A servo's gear pin needs its upper end held in the aluminium cover. Distances are from the cover's flat inner face.
- Seat in the cover: a round hole 3.5 mm across and 3.3 mm deep.
- Pin: hardened steel, 2 mm across, reaching 3.1 mm into the cover. It must slip in by hand each time the cover goes on.
- A gear turns on the pin, with its end face 0.3 mm from the cover. It should have about 0.1 mm of end play.
- That gear is a wheel pressed on a pinion whose end is 5.5 mm across. The wheel must not creep off towards the cover.
- Side load from the pin: about 380 N at stall, a third of that in lasting use.
- Greased. Quantity: 1,500 a year.

The gear needs something to run against as well as a held pin, so the bush has a flange. It is 0.2 mm thick, which leaves the 0.1 mm of end play. At 6.4 mm across it reaches past the 5.5 mm pinion end and bears on the wheel too, so the wheel can't work loose.

The body is 3.52 mm across for a press fit in the 3.5 hole, and 2.8 long. I ream the bore to 2.02; pressing closes it by about half the interference, and some 0.01 mm is left for the pin to slip in. A 0.3 mm chamfer at the mouth finds the pin as the cover comes down.

With 2.7 mm of bore in contact, stall gives 380 / (2 x 2.7) = 70 MPa. Free-cutting brass carries that, and it turns and reams cleanly.

CAD program (build123d, mm):

```python
"""Cover bush. Origin: under the flange, on the cover's inner face. Drawn upside down: the body, which goes up into the cover, points to -z."""

from build123d import *

PRESS = 0.02
LEAD_IN, SMALL_LEAD_IN = 0.3, 0.2  # chamfer at seats and spigots, and on the smallest ones
CENTRE_PIN_D = 2
PIN_FIT = 0.02
BUSH_D = 3.5
FLANGE_T = 0.2
VENT_D = 1.2
COVER_BUSH_L = 2.8
COVER_FLANGE_D = 6.4
UP = (Align.CENTER, Align.CENTER, Align.MIN)
DOWN = (Align.CENTER, Align.CENTER, Align.MAX)


def top_edges(part, end=-1):
    """The outline of the highest face, or with end=0 of the lowest."""
    return part.faces().filter_by(Plane.XY).sort_by(Axis.Z)[end].outer_wire().edges()


def rounds(part, d, z):
    """The circular edges of a diameter at a height."""
    return [e for e in part.edges().filter_by(GeomType.CIRCLE) if abs(2 * e.radius - d) < 1e-3 and abs(e.arc_center.Z - z) < 1e-3]


length = COVER_BUSH_L
pin = CENTRE_PIN_D
flange = COVER_FLANGE_D
floor = 0.0

with BuildPart() as piece:
    Cylinder((BUSH_D + PRESS) / 2, length, align=DOWN)
    chamfer(top_edges(piece, 0), SMALL_LEAD_IN)
    Cylinder(flange / 2, FLANGE_T, align=UP)
    with Locations((0, 0, FLANGE_T)):
        Hole((pin + PIN_FIT) / 2, FLANGE_T + length - floor)
        Hole(VENT_D / 2)
    chamfer(rounds(piece, pin + PIN_FIT, FLANGE_T), SMALL_LEAD_IN if floor else LEAD_IN)

result = piece.part
```
